- Job: carries a horizontal steel arm against which loaded pallets are pushed home, and joins it to the side wall of a robot cell's base. It must come off for transport.
- Datum: the arm's axis, 88 mm above the floor; y runs along the wall toward the base's end.
- Arm: hollow section with a 3 mm wall, 40 mm along y and 120 mm high, reaching 477 mm out from the wall.
- Wall: steel, 8 mm thick, ending at y = +42 mm. Its lower edge is 85 mm below the datum. Behind it a cross rib fills y = +34 to +42 mm.
- The deck's top, 68 mm above the datum, must not be overtopped.
- Load: 1 kN toward +y at the arm's tip.
- Knocks from pallet trucks; dry hall.
- Two per cell, 120 a year.

The push gives 1 kN × 0.477 m = 477 Nm, which tries to peel the plate off on its −y side. I weld the arm to an 8 mm S235 plate, laser-cut to 90 × 136 mm, and hold it with four M8 screws into the wall. The wall's 8 mm is enough thread, so nothing is needed behind it.

The screws sit at y = −34 and +29 mm, 40 mm above and below the axis. On the +y side the thread ends at 33 mm, just clear of the rib at 34, and the head ends 2.5 mm short of the arm. The arm's weld, with 3 mm legs, doesn't fit in there, so it must be left out for 20 mm at each of these two heads. The 80 mm that stay on that side carry 477 / 0.04 = 12 kN with about 70 MPa, which is enough. On the other side there is room, so the screws go further out. The plate pivots on its edge at +42 mm, so each of the two loaded screws pulls 477 / 0.076 / 2 = 3.1 kN. Over the 14 mm from screw to arm, this bends half the plate's height with about 60 MPa. On the pivoting side 6.3 kN presses 22 mm from the arm and bends the full height with about 95 MPa, which S235 carries.

The plate ends flush with the wall's end and the deck's top. The same piece serves both sides of the base.

CAD program (build123d, mm):

```python
"""Rear stop plate."""

import math
from build123d import *

WEB_T = 8
REAR_STOP_BOLTS = [(y, z) for y in (-34, 29) for z in (-40, 40)]
METRIC = {2.5: (0.45, 2.9, 4.5, 2), 3: (0.5, 3.4, 5.5, 2.5), 4: (0.7, 4.5, 7, 3), 5: (0.8, 5.5, 8.5, 4), 6: (1, 6.6, 10, 5), 8: (1.25, 9, 13, 6), 10: (1.5, 11, 16, 8), 12: (1.75, 13.5, 18, 10), 16: (2, 17.5, 24, 14), 20: (2.5, 22, 30, 17)}
UP = (0, 0, 1)
RIGHT = (1, 0, 0)
CUT = Mode.SUBTRACT


def spots(points, level, way=UP):
    """Places on a face that looks along way and lies at that level; the points give the two other coordinates."""
    k = [abs(v) for v in way].index(1)
    return [Location(Plane((*p[:k], level, *p[k:]), z_dir=way)) for p in points]


def outline(points, plane=Plane.XY):
    """A closed outline; a third number rounds its corner."""
    with BuildSketch(plane) as sketch:
        Polygon(*[p[:2] for p in points], align=None)
        for x, y, r in (p for p in points if len(p) > 2):
            fillet(sketch.vertices().sort_by_distance((x, y, 0))[0], r)
    return sketch.sketch


def section(points):
    """A half section (r, z) for revolving about z; a third number chamfers its corner."""
    corners = []
    for before, p, after in zip(points[-1:] + points[:-1], points, points[1:] + points[:1]):
        if len(p) == 2:
            corners.append(p)
            continue
        for q in (before, after):
            f = p[2] / math.dist(p[:2], q[:2])
            corners.append((p[0] + (q[0] - p[0]) * f, p[1] + (q[1] - p[1]) * f))
    return outline(corners, Plane.XZ)


def turn(points, mode=Mode.ADD):
    revolve(section(points), Axis.Z, mode=mode)


def slab(points, level, thickness, way=UP, mode=Mode.ADD):
    """An outline, given as for spots(), extruded along way."""
    plane = {0: Plane.YZ.offset(level), 1: Plane.XZ.offset(-level), 2: Plane.XY.offset(level)}[[abs(v) for v in way].index(1)]
    extrude(outline(points, plane), amount=thickness, dir=way, mode=mode)


def oblong(x0, x1, y0, y1, r=None):
    return [(x, y, r) if r else (x, y) for x, y in ((x0, y0), (x1, y0), (x1, y1), (x0, y1))]


def hole(places, steps):
    with BuildPart() as cutter:
        turn([(0, 0), *steps])
    with Locations(*places):
        add(cutter.part, mode=CUT)


def drill(places, d, depth):
    hole(places, [(d / 2, 0), (d / 2, -depth), (0, -depth)])


def clear(places, m, depth):
    drill(places, METRIC[m][1], depth)


with BuildPart() as plate:
    slab(oblong(-48, 42, -68, 68, 4), -WEB_T / 2, WEB_T, RIGHT)
    clear(spots(REAR_STOP_BOLTS, WEB_T / 2, RIGHT), 8, WEB_T)

result = plate.part
```
